Needed: the clear window of a camera bay in a robot that is dropped and driven over rubble. Five a year.

- It covers an opening 52 mm along and 38 mm across a tube of 133 mm outside diameter.
- It lies on a soft seal that is 0.8 mm thick when squeezed, and needs at least 4 mm of overlap all round.
- Two bars clamp it along its straight edges. Their heels stand on the tube 23.3° to each side of the opening's middle, and their lips are cut to suit the pane's thickness.
- Nothing clamps the two curved ends, yet they must lie on the seal.
- Stones strike it. It may scratch but must not shatter.
- The camera behind it needs a clear view over the whole opening.

Stones rule out acrylic, which cracks; polycarbonate dents instead. I take 2 mm sheet.

The curved ends decide the process. Sprung cold to this radius, 2 mm sheet would be strained by 1 / 68.3 = 1.5 percent. That is about 34 MPa for good, enough to invite crazing, and the free ends would try to lift. So the sheet is draped hot over a form and cooled on it, and keeps an inner radius of 67.3 mm: the tube's 66.5 plus the squeezed seal.

The pane is 62 mm long, which overlaps the opening by 5 mm at each end. It reaches 22° to each side, about 6 mm past the opening, and stops short of the heels at 23.3°. It has no holes, so nothing interrupts the view or starts a crack.

The part in CadQuery (millimetres):

```python
"""Right window pane."""

import math

import cadquery as cq

HULL_R = 66.5
GASKET_SET = 0.8
PANE_L, PANE_T, PANE_HALF_ANGLE, PANE_R = 62, 2, 22, HULL_R + GASKET_SET  # draped hot over a form, and cooled on it


def curved_sheet(r, thickness, half_angle, length):
    """A piece of a tube about x, with its crown on +z."""
    s, c = math.sin(math.radians(half_angle)), math.cos(math.radians(half_angle))
    outer = r + thickness
    return (
        cq.Workplane("YZ", origin=(-length / 2, 0, 0))
        .moveTo(-r * s, r * c)
        .threePointArc((0, r), (r * s, r * c))
        .lineTo(outer * s, outer * c)
        .threePointArc((0, outer), (-outer * s, outer * c))
        .close()
        .extrude(length)
    )


pane = curved_sheet(PANE_R, PANE_T, PANE_HALF_ANGLE, PANE_L).translate((0, 0, -PANE_R))

result = pane
```
